Close the rear of a rotating planetary gear case, and support it there. The piece also carries the bearings of the fast input shaft. All depths are from the servo's mounting face.

The ring gear offers a 26.0 mm bore from depth 26.0 to its end at 28.4. Planets turn up to depth 25.85. The case's support bearing, 12 × 21 × 5 mm with an inner ring 14.9 mm across, sits in the housing from depth 31 to 36. The piece must slide into it when the servo is closed, and out again for service.

Inside run two bearings of 4 × 9 × 4 mm, side by side, ending at depth 36. The shaft in front of them has teeth 7.0 mm across.

Radial load at the support bearing reaches 560 N. The air can carry dew. We make 4,000 a year.

This is a stepped bush that holds two small bearings true to a third, so I turn it from 303 stainless with both bearing seats and the spigot in one holding, then grind the spigot and the journal.

The spigot is 26.04 mm, a press in the 26.0 mm ring bore, and fills it from depth 26.0 to 28.4. That leaves the planets 0.15 mm. A 14.5 mm shoulder then runs to depth 31. It bears on the support bearing's inner ring and stays inside that ring's 14.9 mm.

The journal is 11.99 mm, a sliding fit, because the servo must come apart without a puller. Inside it, a 9.025 mm bore takes the two small bearings with bonding compound; pressed in, they would lose their play. The wall between is 1.48 mm. In front, a 7.6 mm bore gives the shaft's teeth 0.3 mm all round and forms the shoulder for the bearings.

The model, in OpenSCAD:

```openscad
// Case tail.

$fn = 96;

SPIGOT_PRESS = 0.04;
SLIP = 0.01;
BOND = 0.025;
PLANET_PLAY = 0.15;
EDGE = 0.3;
TAIL_SEAT_Z = 31.0;
OUTPUT_PLANET_W = 6.0;
INPUT_PLANET_W = 3.4;
CARRIER_T = 2.5;
DISC_T = 3.9;
FRONT_BEARING = [10, 22, 6, 13.8];
OUTPUT_BEARING = [10, 19, 5, 12.9];
TAIL_BEARING = [12, 21, 5, 14.9];
SUN_BEARING = [4, 9, 4, 5.6];
NOSE_Z = -5.5;
SPACER_L = 3.8;
FRONT_BEARING_Z = NOSE_Z;
SPACER_Z = FRONT_BEARING_Z + FRONT_BEARING[2];
BACK_BEARING_Z = SPACER_Z + SPACER_L;
NOSE_END = BACK_BEARING_Z + OUTPUT_BEARING[2];
RING_END = 28.4;
RING_SEAT_D = 26.0;
DISC_Z = NOSE_END + 0.3;
OUTPUT_PLANET_Z = DISC_Z + DISC_T + PLANET_PLAY;
CARRIER_Z = OUTPUT_PLANET_Z + OUTPUT_PLANET_W + PLANET_PLAY;
INPUT_PLANET_Z = CARRIER_Z + CARRIER_T + PLANET_PLAY;
TAIL_Z = INPUT_PLANET_Z + INPUT_PLANET_W + PLANET_PLAY;
TAIL_END = TAIL_SEAT_Z + TAIL_BEARING[2];
SUN_BEARING_Z = TAIL_END - 2 * SUN_BEARING[2];
RING_SPIGOT_D = RING_SEAT_D + SPIGOT_PRESS;
TAIL_JOURNAL = TAIL_BEARING[0] - SLIP;  // slides into its bearing as the plate closes the housing, and out again for service

// (radius, z) up the outside
TAIL_OUT = [
    [RING_SPIGOT_D / 2 - EDGE, TAIL_Z],
    [RING_SPIGOT_D / 2, TAIL_Z + EDGE],
    [RING_SPIGOT_D / 2, RING_END],
    [14.5 / 2, RING_END],
    [14.5 / 2, TAIL_SEAT_Z],
    [TAIL_JOURNAL / 2, TAIL_SEAT_Z],
    [TAIL_JOURNAL / 2, TAIL_END - 0.4],
    [TAIL_JOURNAL / 2 - 0.4, TAIL_END]
];

// (radius, z) back down the bore
TAIL_IN = [
    [(SUN_BEARING[1] + BOND) / 2 + EDGE, TAIL_END],
    [(SUN_BEARING[1] + BOND) / 2, TAIL_END - EDGE],
    [(SUN_BEARING[1] + BOND) / 2, SUN_BEARING_Z],
    [7.6 / 2, SUN_BEARING_Z],
    [7.6 / 2, TAIL_Z]
];

// Half the section of a turned piece, to revolve about z.
module section(outside, inside) {
    polygon(concat(outside, inside));
}

rotate_extrude()
    section(TAIL_OUT, TAIL_IN);
```
